A screen hangs on an arm with two upright hinges, and should stay where it is pushed. In each hinge the aluminium arm turns between two of these washers. The hinge post is 90 mm across, with a spigot of 50 mm through the middle. A fixed stop pin of 8 mm stands on 35 mm radius; it passes the washer on the post and reaches 1.5 mm into the other. Each washer has 2 mm of height. A disc spring, 79 mm outside and 50.5 mm inside, presses on the other one with 230 N. The one on the post also bears the screen's 20 kg; a bearing bush on the spigot takes most of the tilting moment. At the arm's faces the bore for this bush is 56 mm across, and the curved slot in which the stop pin runs is 9 mm wide; in the lower hinge it spans 114°. The movement must be even, without a jerk at the start, and nobody will oil it. Two hinges a system make 600 washers a year.

Jerk-free starts without oil point to acetal, whose friction at rest is close to that in motion. A flat ring needs no more than a laser and 2 mm sheet.

It is 88 mm outside, 1 mm inside the post's edge, and 50.6 mm inside, to clear the spigot. That spreads the load: the arm's bore and slot leave 2,900 mm² to slide on, and 230 + 196 N on that is 0.15 MPa on average, though tilting crowds it toward one edge.

A hole of 8.4 mm on 35 mm radius goes over the stop pin. The pin keeps both washers from turning, so sliding always takes place against the arm, and the drag is the same every time. About 5 mm of material stays on either side of the hole. With 0.2 for friction, one hinge holds 0.2 × (230 + 426) × 0.035 = 4.6 N m.

The model, in CadQuery:

```python
"""Friction washer."""

import cadquery as cq

PIVOT = dict(d=90, spigot=50, washer=2, pin=8, pin_r=35)  # both hinges of the swing arm

thickness = PIVOT["washer"]

result = (
    cq.Workplane("XY")
    .circle(PIVOT["d"] / 2 - 1)
    .circle(PIVOT["spigot"] / 2 + 0.3)
    .moveTo(PIVOT["pin_r"], 0)
    .circle(PIVOT["pin"] / 2 + 0.2)
    .extrude(thickness)
)
```
